Behind a pool cleaner's timer housing, gears and a water turbine run flooded but without pressure, and this part covers them and steadies the free ends of their two 3 mm pins against tooth forces of about 6 N, or some 70 N if the valve jams. Measured in mm from the valve shaft's axis (y up) and the housing's rear rim, the rim encloses circles of 24 radius at (0, 0) and 18.6 at the pins, (13.8, 19.7) and (-6.5, 27.0), with bosses for 3.5 thread-forming screws at (-31.9, -8.5), (11.3, -31.0) and (0.6, 53.7). The pins end 26.5 behind the rim, the turbine on the first at 20.2 and the last gear on the second at 11.8; a 25.4 inlet socket runs past at (38, 0) and shoots a jet at the turbine from 17.3 behind the rim, and that water must get out again. Yearly need: 20,000.

With no pressure to hold, the lid can be a thin shell with a large opening. It follows the housing's three circles with a 2.4 mm wall and is injection moulded in PP-GF30, which keeps the pins in place in water.

Where it meets the inlet socket the wall is cut away on a 33.4 mm circle about the socket's axis. The turbine's jet enters through this window, and the spent water leaves by it.

Two bosses inside stop 0.2 mm short of the turbine and the last gear, so they limit end float without clamping. Each has a pocket for its pin, 3.05 mm across at the bottom and 0.8 mm deeper than the pin needs. Pads outside thicken the floor behind the pockets. Three lobes take the screws.

The model, in CadQuery:

```python
"""Gearbox lid. The rear half of the gearbox. It is open beside the inlet pipe, where the jet enters and the water leaves.
The origin lies on the valve shaft's axis, 20 ahead of the housing's rear rim, which is at z = -20. z runs forward, y up, and x to the right as seen from the front."""

import math
import cadquery as cq

THIN = 2.4  # inner parts
FINE_DRAFT = 0.6  # bores, ribs and the side walls
PLAY = 0.2
CLEAR_D = 3.9
SCREW_FLOOR = 2.4  # under a screw's head in a post or tab
PIPE = (38, 0)
PIPE_D = 25.4
PLATE = 3
VALVE_EAR_D = 9
MODULE = 0.8
PINION = 12
WHEEL = 42
GEAR_CENTRES = MODULE * (PINION + WHEEL) / 2
PINION_W = 5.5
STAGE = 5
GEAR_PIN_D = 3
GEAR_PIN_L = 45
GEAR_HUB_D = 7
GENEVA_CENTRES = 24
A_ANGLE, B_ANGLE = 55, 160  # from the shaft to pin A, and from pin A to pin B
DRIVER_Z, GEAR_PIN_Z = -12.5, -1.5
VANE_H = 5.7
TURBINE_DISC = 1.8
BOX_ROOM_R = 24
GEAR_ROOM_R = 18.6
BOX_SPLIT_Z = -20
LID_Z = -45.2
LID_PAD_Z = -49
PIN_PLAY = 0.8


def tan(degrees):
    return math.tan(math.radians(degrees))


def polar(r, degrees, centre=(0, 0)):
    return centre[0] + r * math.cos(math.radians(degrees)), centre[1] + r * math.sin(math.radians(degrees))


def pin(at, d, start, end, draft=FINE_DRAFT):
    """A round boss or core pin along z: d across at start, and narrower toward end by its draft."""
    length = abs(end - start)
    direction = cq.Vector(0, 0, math.copysign(1, end - start))
    return cq.Workplane(obj=cq.Solid.makeCone(d / 2, d / 2 - length * tan(draft), length, cq.Vector(*at, start), direction))


PIN_A = polar(GENEVA_CENTRES, A_ANGLE)
PIN_B = polar(GEAR_CENTRES, B_ANGLE, PIN_A)
BOX_ROOMS = [((0, 0), BOX_ROOM_R), (PIN_A, GEAR_ROOM_R), (PIN_B, GEAR_ROOM_R)]
LID_EARS = [((0, 0), BOX_ROOM_R + 9, 195), ((0, 0), BOX_ROOM_R + 9, 290), (PIN_B, GEAR_ROOM_R + 9, 75)]  # from a centre: distance, angle
PINION_LEAD = PINION_W - STAGE  # how far a pinion stands ahead of the wheel that it drives
TURBINE_END = -PINION_W - TURBINE_DISC - VANE_H - PLAY
GEAR_Z = [DRIVER_Z + PINION_LEAD - k * STAGE for k in range(4)]  # fronts of the three cluster gears and the turbine


def lid_ear(centre, r, a, width):
    """A lobe from the gearbox wall out to a screw of its lid."""
    return (
        cq.Workplane("XY", origin=(*centre, BOX_SPLIT_Z))
        .transformed(rotate=(0, 0, a))
        .moveTo(r - 7.4, -width / 2)
        .lineTo(r, -width / 2)
        .threePointArc((r + width / 2, 0), (r, width / 2))
        .lineTo(r - 7.4, width / 2)
        .close()
        .extrude(-SCREW_FLOOR)
    )


LID_SCREWS = [polar(r, a, centre) for centre, r, a in LID_EARS]


def lid_window():
    return pin(PIPE, PIPE_D + 8, BOX_SPLIT_Z + 1, LID_Z, FINE_DRAFT)


split = cq.Workplane("XY", origin=(0, 0, BOX_SPLIT_Z))

lid = cq.Workplane("XY")
for at, r in BOX_ROOMS:
    lid = lid.union(pin(at, 2 * (r + THIN), BOX_SPLIT_Z, LID_Z - THIN))
for centre, r, a in LID_EARS:
    lid = lid.union(lid_ear(centre, r, a, VALVE_EAR_D))
for at, r in BOX_ROOMS:
    lid = lid.cut(pin(at, 2 * r, BOX_SPLIT_Z, LID_Z))
lid = lid.cut(lid_window())
lid = lid.cut(split.pushPoints([PIPE]).circle((PIPE_D + 1) / 2).extrude(LID_Z - PLATE - BOX_SPLIT_Z))

for at, end in ((PIN_A, GEAR_Z[3] + TURBINE_END - PLAY), (PIN_B, GEAR_Z[2] - 2 * STAGE)):
    lid = lid.union(pin(at, GEAR_HUB_D, LID_Z, end))
    lid = lid.union(pin(at, GEAR_HUB_D, LID_Z - THIN, LID_PAD_Z))
for at in (PIN_A, PIN_B):
    lid = lid.cut(pin(at, GEAR_PIN_D + 0.05, GEAR_PIN_Z - GEAR_PIN_L - PIN_PLAY, BOX_SPLIT_Z, -FINE_DRAFT))
lid = lid.cut(split.pushPoints(LID_SCREWS).circle(CLEAR_D / 2).extrude(-PLATE))

result = lid
```
